- Turns the steering horn of a small servo, and the shaft of its potentiometer.
- Heights are from the top of the gear beneath, whose 3.35 mm pinion turns right there; a push on the horn ends on its hub.
- Driven at 2.36:1 by an 11-tooth pinion, module 0.25, 25°, shift +0.2, 4.625 mm away, teeth up to 3.74 mm.
- Roof from 5.04 to 5.64 mm with a 4.1 mm bore. Room radius 3.55 mm below it.
- Stops: a 230° track, centred opposite that pinion, from 3.99 to 5.04 mm, radius 2.45 to 3.55; travel ±95°.
- Potentiometer shaft: 1 mm, tip at 4.04, flat 0.25 mm off its axis above 1.74 mm, facing the driving pinion at mid-travel.
- Horn: 20-tooth spline, 3.9 mm over crests, up to 8.64; M1.6 thread-forming screw.
- 59 mN m at stall, 7 N sideways at the tip.
- 200,000 yearly.

Wheel, journal, stop and spline are one acetal moulding, so the torque never crosses a joint. The 26 teeth are 3.7 mm wide to carry 59 / 3.25 = 18 N at stall.

A 4.06 mm journal runs in the roof, and a 4.6 mm collar stops 0.04 mm under it. The lug spans 40°, which leaves 190° of the track. It bears on 0.91 x 0.95 mm, 23 MPa at stall.

The blind bore is 0.98 mm, a light press. Its first 1.8 mm are round and take the bending; then a 0.5 mm ramp leads the shaft's flat onto a 1.7 mm key. The shaft's tip stops on the floor and sets the height.

A ring-shaped recess underneath clears the pinion turning there, so only the hub, 2.2 mm across, can touch it. Three ribs in the recess take the gates and are sunk 0.55 mm, which keeps the pips off that pinion. The horn screw gets a 1.3 mm pilot, 3.6 deep.

CAD program (CadQuery, mm):

```python
"""Output gear, built up from its underside at z = 0, which lies 0.04 above the top of the gear beneath; the driving pinion is toward +x.

The heights among the constants, such as TURRET_TOP and OUTPUT_Z, are from the servo's base, 16.76 below the top of the gear beneath."""

import cadquery as cq
from math import acos, cos, hypot, pi, radians, sin, tan

GEAR_WALL = 0.6  # the turret's roof, in which the journal runs
FLOOR_R = 0.18  # where floors and ceilings meet the walls
PLAY = 0.1  # from the lug's top up to the collar's
LEAD_IN = 0.15  # at the mouths of small holes
SEAT_LEAD_IN = 0.3
CHAMFER = 0.1  # at the mouth of the shaft's bore
EDGE_BREAK = 0.05  # on the journal's top edge
TURRET_TOP = 22.4

# widths of the wheels
MESH_2_FACE = 0.9  # gear 1 to gear 2
MESH_3_FACE = 1.2  # gear 2 to gear 3
MESH_4_FACE = 1.8  # gear 3 to gear 4
MESH_5_FACE = 3.7  # gear 4 to the output

# the output's teeth
MODULE = 0.25
WHEEL = 26
SHIFT = -0.2  # in modules
PRESSURE_ANGLE = 25
ADDENDUM, DEDENDUM = 1, 1.15  # in modules
BACKLASH = 0.02

HUB_PLAY = 0.04  # at each end of a hub: a stack of two gears floats 0.12
WHEEL_GAP = 0.25  # between wheels that pass over each other; their float takes 0.16 of it at most
SHAFT_PRESS = 0.02  # interference of pins and shafts in their plastic bores
GATES = 3
UNDER_DECK = 10.9
DECK_T = 1
DECK_Z = UNDER_DECK + DECK_T
GEAR_2_Z = DECK_Z + WHEEL_GAP
GEAR_3_Z = GEAR_2_Z + MESH_2_FACE + WHEEL_GAP
GEAR_4_Z = GEAR_3_Z + MESH_3_FACE + WHEEL_GAP
OUTPUT_Z = GEAR_4_Z + MESH_4_FACE + WHEEL_GAP
TURRET_CEILING = TURRET_TOP - GEAR_WALL
SPLINE_D = 3.9
SPLINE_ROOT_D = 3.6
SPLINE_TEETH = 20
SPLINE_TOP = 25.4
OUTPUT_BORE = 4.1
JOURNAL_PLAY = 0.04
JOURNAL_D = OUTPUT_BORE - JOURNAL_PLAY
JOURNAL_TOP = TURRET_TOP + 0.2
COLLAR_D = 4.6  # thrust face under the turret's ceiling
HORN_PILOT = 1.3  # for the M1.6 thread-forming screw of the horn
HORN_PILOT_DEPTH = 3.6
WEB_RECESS = (2.2, 4, 1)  # inner and outer diameter, depth
WEB_RIB_T = 0.8  # three sunk ribs across the recess take the gates
WEB_RIB_SUNK = 0.55  # the gates' pips clear the pinion of the gear beneath (gear 3), which runs right under them
KEY_RAMP = 0.5  # length of the slope that leads the shaft's flat onto the key
LUG_R = 3.4  # bears on its stops with 23 MPa at the stall torque
LUG_ANGLE = 40
POT_SHAFT_D, POT_SHAFT_FLAT = 1, 0.25  # the flat's distance from the axis
POT_PILOT_L, POT_KEY_L = 1.8, 1.7  # the round and the keyed length in the output gear
POT_SHAFT_IN = POT_PILOT_L + KEY_RAMP + POT_KEY_L


def level(z):
    return cq.Workplane("XY", origin=(0, 0, z))


def polar(radius, angle):
    return radius * cos(angle), radius * sin(angle)


def sector(plane, radius, angle):
    """A sector about -x."""
    half = radians(angle / 2)
    return (
        plane.moveTo(0, 0)
        .lineTo(*polar(radius, pi - half))
        .threePointArc((-radius, 0), polar(radius, pi + half))
        .close()
    )


def involute_teeth(plane, first):
    """Spur teeth with full round roots, which run into the flanks without a corner; the middle of one tooth lies at the angle first."""
    pressure = radians(PRESSURE_ANGLE)
    pitch_r = MODULE * WHEEL / 2
    base_r = pitch_r * cos(pressure)
    tip_r = pitch_r + MODULE * (ADDENDUM + SHIFT)
    root_r = pitch_r - MODULE * (DEDENDUM - SHIFT)
    half_at_base = (pi / 2 + 2 * SHIFT * tan(pressure) - BACKLASH / MODULE / 2) / WHEEL + tan(pressure) - pressure
    round_r = MODULE / 2
    for _ in range(10):  # the round that touches the root circle and both flanks
        slope = acos(min(1, base_r / (root_r + round_r)))
        round_r = base_r * (pi / WHEEL - half_at_base + tan(slope) - slope)
    start_r = hypot(base_r, max(0, base_r * tan(slope) - round_r))
    radii = [start_r + (tip_r - start_r) * (k / 4) ** 1.5 for k in range(5)]
    flank = [(r, half_at_base - tan(acos(base_r / r)) + acos(base_r / r)) for r in radii]
    step = 2 * pi / WHEEL
    teeth = plane.moveTo(*polar(start_r, radians(first) - flank[0][1]))
    for k in range(WHEEL):
        middle = radians(first) + k * step
        rising = [polar(r, middle - half) for r, half in flank]
        falling = [polar(r, middle + half) for r, half in reversed(flank)]
        teeth = (
            teeth.spline(rising[1:], includeCurrent=True)
            .threePointArc(polar(tip_r, middle), falling[0])
            .spline(falling[1:], includeCurrent=True)
            .threePointArc(polar(root_r, middle + step / 2), polar(start_r, middle + step - flank[0][1]))
        )
    return teeth.close()


def serrations(plane, crest_d, root_d, count):
    """A spline: each round crest runs into the next trough without an edge."""
    quarter, middle = pi / count / 2, (crest_d + root_d) / 4
    section = plane.moveTo(*polar(middle, -quarter))
    for k in range(2 * count):
        radius, angle = (root_d if k % 2 else crest_d) / 2, 2 * k * quarter
        section = section.threePointArc(polar(radius, angle), polar(middle, angle + quarter))
    return section.close()


def bore(diameter, mouth, floor, lead_in=LEAD_IN):
    """A round hole on the z axis from its chamfered mouth to its floor."""
    way = 1 if floor > mouth else -1
    return (
        cq.Workplane("XZ")
        .polyline([
            (0, mouth),
            (diameter / 2 + lead_in, mouth),
            (diameter / 2, mouth + way * lead_in),
            (diameter / 2, floor),
            (0, floor),
        ])
        .close()
        .revolve(360, (0, 0, 0), (0, 1, 0))
    )


def keyed_bore():
    """The output gear's blind bore: its round part bears the bending, a ramp leads on to the key, and the shaft's tip stops on its floor."""
    diameter, flat = POT_SHAFT_D - SHAFT_PRESS, POT_SHAFT_FLAT - SHAFT_PRESS / 2
    key = (
        cq.Workplane("XZ")
        .polyline([
            (POT_SHAFT_D / 2, POT_PILOT_L),
            (POT_SHAFT_D / 2, POT_SHAFT_IN),
            (flat, POT_SHAFT_IN),
            (flat, POT_PILOT_L + KEY_RAMP),
        ])
        .close()
        .extrude(diameter, both=True)
    )
    return bore(diameter, 0, POT_SHAFT_IN, CHAMFER).cut(key)


top, journal, collar = SPLINE_TOP - OUTPUT_Z, JOURNAL_TOP - OUTPUT_Z, TURRET_CEILING - HUB_PLAY - OUTPUT_Z
recess_in, recess_out, recess_depth = WEB_RECESS

# lead-in for the horn
lead_in = cq.Solid.makeCone(
    SPLINE_D / 2 - SEAT_LEAD_IN + top - journal, SPLINE_D / 2 - SEAT_LEAD_IN, top - journal, cq.Vector(0, 0, journal)
)
gear = (
    serrations(level(journal), SPLINE_D, SPLINE_ROOT_D, SPLINE_TEETH)
    .extrude(top - journal)
    .intersect(cq.Workplane(obj=lead_in))
)
gear = gear.union(level(0).circle(JOURNAL_D / 2).extrude(journal).faces(">Z").edges().chamfer(EDGE_BREAK))
gear = gear.union(level(0).circle(COLLAR_D / 2).extrude(collar))

# a gap points at the pinion that drives it
gear = gear.union(involute_teeth(level(0), 180 / WHEEL).extrude(MESH_5_FACE))
gear = gear.union(sector(level(MESH_5_FACE), LUG_R, LUG_ANGLE).extrude(collar - PLAY - MESH_5_FACE))

recess = (
    level(0)
    .circle(recess_out / 2)
    .circle(recess_in / 2)
    .extrude(recess_depth)
    .faces(">Z")
    .edges()
    .fillet(FLOOR_R)
)
gear = gear.cut(recess)
rib = level(WEB_RIB_SUNK).box(recess_out / 2 + FLOOR_R, WEB_RIB_T, recess_depth, centered=(False, True, False))
for k in range(GATES):
    gear = gear.union(rib.rotate((0, 0, 0), (0, 0, 1), k * 360 / GATES))

gear = gear.cut(keyed_bore())
gear = gear.cut(bore(HORN_PILOT, top, top - HORN_PILOT_DEPTH))

result = gear
```
